- Holds the inner ends of a pool robot's two rear brush halves, in the middle of the machine.
- Datum: brush axis at mid-width; x sideways, y forward, z up, in mm.
- Brush cores: 42 across, ends at x ±2.2, each with a recess 11 across that reaches x ±7. They turn at 47 rpm on a 6 mm steel pin, 40 long, grooved in its middle third (ISO 8742), which this part must grip.
- Hull: flat belly at z −34, ahead of the brush tunnel. Above the axis the tunnel is round, of radius 48; below it the front wall drops almost straight and meets the belly at y 48.6. Screw holes for 3.5 mm screws at y 62 and 76.
- Pool floor: 44 below the axis, falling away forward at 5.2°.
- The strip between the brush halves isn't swept, so it has to stay narrow.
- Load: about 1 N from the bent brush, plus knocks from debris.
- Chlorinated water; 20,000 a year.

Only 4.4 mm lies between the brush halves, so the arm there is 3 mm thick and leaves 0.7 mm a side. An arm that thin, hanging from one end, needs a stiff plastic that hardly swells in water: glass-filled PBT.

The pin needs more length than 3 mm to stay square. A hub 10 mm across therefore reaches 6.5 mm either side of the middle, into the recess of each core. Its bore is 6.0 mm, the usual hole for a grooved pin, whose raised edges do the gripping. A bore of 5.92 mm, to grip the pin all round, is too tight for this plastic: a full 6 mm pin stretches it by 0.08 / 5.92 = 1.4%, over half of the 2.5% or so at which it breaks, and in time the 2 mm wall can split.

The arm runs forward under the tunnel's edge to a foot 12 mm wide and 3.2 mm thick, held to the belly by two screws. Its lowest point is about 7 mm above the pool floor.

The mould parts down the middle of the arm, and one slide with two pins cores the screw holes from below.

CAD program (CadQuery, mm):

```python
"""Rear brush support, drawn in side view: x rearward, y up, z sideways. The origin lies 340 ahead of the brush axis, level with it."""

import math
import cadquery as cq

WALL = 2.5
DRAFT = 1.0
WHEELBASE = 340
CLEAR = 3.9
BELLY_Z = -34
TUNNEL_R = (46.5, 48)
REAR_FOOT = (278, 264)
FOOT_T = 3.2
CORE_R = 21
CENTRE_PIN = (6, 40)


def tan(degrees):
    return math.tan(math.radians(degrees))


SUPPORT_HALF = 6.5


def support(centre, arm, feet, sole):
    """A thin arm between two brush halves, with the centre pin's hub and a foot under the belly."""
    disc = cq.Workplane("XY").center(*centre).circle(CORE_R + 1).extrude(1.5, both=True)
    web = cq.Workplane("XY").polyline(arm).close().extrude(1.5, both=True)

    end_r = 5 - SUPPORT_HALF * tan(DRAFT)
    hub = (
        cq.Workplane("XZ", origin=(*centre, 0))
        .polyline([(0, -SUPPORT_HALF), (end_r, -SUPPORT_HALF), (5, 0), (end_r, SUPPORT_HALF), (0, SUPPORT_HALF)])
        .close()
        .revolve(360, (0, 0, 0), (0, 1, 0))
    )
    foot = cq.Workplane("XY").box(sole[1] - sole[0], FOOT_T, 12).translate(((sole[0] + sole[1]) / 2, BELLY_Z - FOOT_T / 2, 0))

    # The bore has the pin's full size: the raised edges of its grooves do the gripping
    bore = cq.Workplane("XY").center(*centre).circle(CENTRE_PIN[0] / 2).extrude(SUPPORT_HALF + 1, both=True)

    return (
        disc.union(web)
        .union(hub)
        .union(foot)
        .cut(bore)
        .copyWorkplane(cq.Workplane("XZ", origin=(0, BELLY_Z - FOOT_T, 0)))
        .pushPoints([(x, 0) for x in feet])
        .cboreHole(CLEAR, 7.2, FOOT_T - WALL)
    )


wall = WHEELBASE - TUNNEL_R[1] + 1

result = support(
    (WHEELBASE, 0),
    [
        (WHEELBASE + 6, -8),
        (WHEELBASE - 6, 8),
        (wall, BELLY_Z + 7),
        (wall, BELLY_Z),
        (REAR_FOOT[0] + 4.5, BELLY_Z),
        (REAR_FOOT[0] + 4.5, BELLY_Z - 4),
        (wall - 4, BELLY_Z - 8),
        (wall + 6, BELLY_Z - 7),
    ],
    REAR_FOOT,
    (REAR_FOOT[1] - 6, REAR_FOOT[0] + 11),
)
```
